- Front landing leg under each rotor boom of a drone.
- Datum, mm: x aft from the nose, y from the boom's middle plane, z up from the ground.
- The boom's flat seat is at z 186, 60.6 long, centred at x 469. It has M3 threads at x 492.5, y ±5.5.
- An 8 mm carbon rod, 202 long, is bonded deep in the boom. Its line passes x 455 at z 183 and x 422.5 at z 2.
- A 2 mm rubber pad, 18 × 9, goes under the foot, centred at x 422.5.
- Rotor tips sweep back to x 427 between z 160 and 170; keep 10 clear.
- Landing: 236 N up, or 61 N sideways, at the pad.
- The leg stands in the cruise airflow. Grit, wet ground, −10 to 40 °C.
- 120 a year.

Sideways drift bends the leg with 61 N × 186 mm = 11.3 N m where it meets the boom. The carbon rod takes this at 226 MPa. The leg itself is a streamlined cover that protects the rod and spreads the foot load, so sintered PA12 is sufficient.

It is an elliptical blade, 19 × 11 mm at the foot and 40 × 13.5 mm at the top. It leaves at least about 1.1 mm beside the 8.4 mm rod bore. The upper part sweeps aft and clears the rotor tips by about 15 mm.

The foot lies ahead of the rod's top, so a landing tries to pull the rear of the leg away from the boom. A 60 × 21 × 3 mm flange therefore has its two screws at the heel. A 4 mm hole continues from the rod's lower end through the foot.

The part in CadQuery (millimetres):

```python
"""Leg. A blade round a carbon rod, with a flange under the boom."""

import cadquery as cq

PLAY = 0.2  # a side, in printed sockets and sleeves
PAD = 2  # rubber under each foot
LEG = [(PAD, 413, 432, 11), (70, 417, 443, 12), (120, 419.5, 451, 13.5), (134, 421, 453.5, 13.5),  # the last figure is the thickness
       (149, 433, 460, 13.5), (162, 443, 470, 13.5), (183, 446, 486, 13.5)]  # the root sweeps aft, 15 clear of the front rotor


def between(rows, at):
    """The row at that station, on a smooth curve through the rows; a straight one through two."""
    k = min(max(sum(r[0] <= at for r in rows) - 1, 0), len(rows) - 2)
    a, b = rows[k], rows[k + 1]
    h = b[0] - a[0]
    t = (at - a[0]) / h

    def rate(i, j):
        spans = [(q[0] - p[0], (q[j] - p[j]) / (q[0] - p[0])) for p, q in zip(rows[max(i - 1, 0):], rows[max(i - 1, 0) + 1:i + 2])]
        (h0, s0), (h1, s1) = spans[0], spans[-1]
        return (s0 * h1 + s1 * h0) / (h0 + h1) if s0 * s1 else 0

    return (at, *((1 + 2 * t) * (1 - t) ** 2 * a[j] + t * (1 - t) ** 2 * h * rate(k, j) + t * t * (3 - 2 * t) * b[j] + t * t * (t - 1) * h * rate(k + 1, j) for j in range(1, len(a))))


def steps(a, b, count):
    return [a + (b - a) * k / (count - 1) for k in range(count)]


def rod(a, b, d):
    return cq.Workplane(obj=cq.Solid.makeCylinder(d / 2, (b - a).Length, a, b - a))


def leg_section(row):
    z, x0, x1, thick = row
    return cq.Wire.makeEllipse(
        (x1 - x0) / 2, thick / 2, cq.Vector((x0 + x1) / 2, 0, z), cq.Vector(0, 0, 1), cq.Vector(1, 0, 0)
    )


LEG_SCREWS, LEG_FLANGE, LEG_ROD_D, LEG_ROD_X = ((492.5, 5.5), (492.5, -5.5)), (469, 60, 21, 3), 8, 455  # the screws hold the flange's heel, which a landing pulls down; the last: where the rod leaves the blade
LEG_FOOT, LEG_TOP = cq.Vector((LEG[0][1] + LEG[0][2]) / 2, 0, PAD), cq.Vector(LEG_ROD_X, 0, LEG[-1][0])
LEG_WAY = (LEG_TOP - LEG_FOOT).normalized()
LEG_ROD = (LEG_FOOT + LEG_WAY * 3, LEG_FOOT + LEG_WAY * 205)

fx, fl, fw, ft = LEG_FLANGE
blade = cq.Solid.makeLoft([leg_section(between(LEG, z)) for z in steps(PAD, LEG[-1][0], 22)])
flange = (
    cq.Workplane("XY", origin=(0, 0, LEG[-1][0]))
    .moveTo(fx, 0)
    .rect(fl, fw)
    .extrude(ft)
    .edges("|Z")
    .fillet(4)
    .faces(">Z")
    .workplane(origin=(0, 0, 0))
    .pushPoints(LEG_SCREWS)
    .hole(3.4)
)

result = (
    cq.Workplane(obj=blade)
    .union(flange)
    .cut(rod(*LEG_ROD, LEG_ROD_D + 2 * PLAY))
    .cut(rod(LEG_FOOT - LEG_WAY, LEG_ROD[1], 4))
)
```
